A climbing arm on a tracked robot has a belt track round a wheel and a tip roller. Between them the track needs something to lean on when a stair edge pushes it in.

Positions are in mm: x from the wheel's axle toward the tip, y outward from the mounting plate's face.

- Wheel: radius 88.25 at x 0. Roller: radius 26 at x 235.5, up to 5 nearer when slack.
- Track: y −2 to 34. Its belt is 19.1 wide, centred on y 16, with inward teeth 2.3 high.
- Mounting plate: 8 thick, with 4.5 holes at x 106, 33 each side of the centre line, and at x 193, 14 each side.
- Outer face: takes a 1.5 mm cover sheet that tapers from 94 wide at x 93 to 36 at x 203.
- Load: 240 N on one stair edge.
- Mud and knocks. Low mass matters.
- Needed: 120 a year.

The track should touch this part only when something pushes it in. The rims therefore follow both track runs 0.5 mm beneath them. A groove 20.1 mm wide and 2.3 mm deep lets the belt's teeth pass. When the track is pushed in by 0.5 mm, its plain edges and the teeth touch down together and share the load.

The shape is a block full of pockets. Sintered PA12 makes it without draft or a mould that 120 a year would hardly repay, and it takes knocks. The frame is 31 mm deep. Twelve cells under the rims and one large pocket in the middle leave a 2 mm floor at the plate; the walls between cells are 3 mm.

The wheel has 2 mm of clearance, and the roller 0.5 mm even at its nearest. Four 10 mm bosses have 3.3 mm holes, 14 mm deep, for tapping screws through the plate. The cover sheet lies in a recess 1 mm deep. How the rim stands up to 240 N on one edge is to be tested.

The part in CadQuery (millimetres):

```python
"""Flipper frame. x runs from the wheel's axle toward the tip, y across the arm, and z outward: the mounting plate's face, y 0 in the brief, is at z = 241."""

import math
import cadquery as cq

WHEEL_R = 88.25
FLIPPER_TRACK_Y = (239, 275)
BELT_PLAY = 0.5
BELT_TOOTH = (6.1, 4.4, 2.3)
FLIPPER_BELT = (67, 19.1)
FLIPPER_GROOVE_Y = [sum(FLIPPER_TRACK_Y) / 2 + way * (FLIPPER_BELT[1] / 2 + BELT_PLAY) for way in (-1, 1)]
FLIPPER_L = 235.5
TIP_R = 26
TIP_TRAVEL = 5
FLIPPER_FRAME_Y = (241, 272)
FLIPPER_SCREWS = [(106, -33), (106, 33), (193, -14), (193, 14)]
PANEL = ((93, 47), (203, 18))  # distance from the axle and half width at both ends

low, top = FLIPPER_FRAME_Y
taper = math.degrees(math.asin((WHEEL_R - TIP_R) / FLIPPER_L))


def level(z):
    return cq.Workplane("XY", origin=(0, 0, z))


def flank(x):
    """Half width of the frame at x, 0.5 inside the belt's straight run."""
    t = math.radians(taper)
    return (WHEEL_R - 0.5 - x * math.sin(t)) / math.cos(t)


def trapezoid(z, height, near, wide, far, narrow):
    corners = [(near, -wide), (far, -narrow), (far, narrow), (near, wide)]
    return level(z).polyline(corners).close().extrude(height)


def panel(z, grow=0):
    """The panel's outline, cut from z up to the top."""
    (near, wide), (far, narrow) = PANEL
    body = trapezoid(z, top - z, near - grow, wide + grow, far + grow, narrow + grow)
    return body.edges("|Z").fillet(2)


# Arm between the wheel and the tip roller
near, far = 52, FLIPPER_L - 17
frame = (
    trapezoid(low, top - low, near, flank(near), far, flank(far))
    .cut(level(low).circle(WHEEL_R + 2).extrude(top - low))
    .cut(level(low).center(FLIPPER_L - TIP_TRAVEL, 0).circle(TIP_R + 0.5).extrude(top - low))
)

# Belt grooves along both flanks
groove_floor = WHEEL_R - BELT_TOOTH[2] - BELT_PLAY
groove = (
    level(FLIPPER_GROOVE_Y[0])
    .moveTo(0, groove_floor)
    .lineTo(FLIPPER_L, groove_floor)
    .lineTo(FLIPPER_L, WHEEL_R + 1)
    .lineTo(0, WHEEL_R + 1)
    .close()
    .extrude(FLIPPER_GROOVE_Y[1] - FLIPPER_GROOVE_Y[0])
    .rotate((0, 0, 0), (0, 0, 1), -taper)
)
frame = frame.cut(groove).cut(groove.mirror("XZ"))

# Lightening cells behind the grooves
cells = (
    level(low + 2)
    .pushPoints([(s + 10, WHEEL_R - (4.6 + 16) / 2) for s in range(62, 180, 23)])
    .rect(20, 16 - 4.6)
    .extrude(top - low - 2)
    .edges("|Z")
    .fillet(1.5)
    .rotate((0, 0, 0), (0, 0, 1), -taper)
)
frame = frame.cut(cells).cut(cells.mirror("XZ"))

# Panel seat and the pocket under it
frame = frame.cut(panel(top - 1, 0.2)).cut(panel(low + 2, -4))

# Screw bosses
frame = frame.union(level(low).pushPoints(FLIPPER_SCREWS).circle(10 / 2).extrude(top - 1 - low))
frame = frame.cut(level(low).pushPoints(FLIPPER_SCREWS).circle(3.3 / 2).extrude(14))

result = frame
```
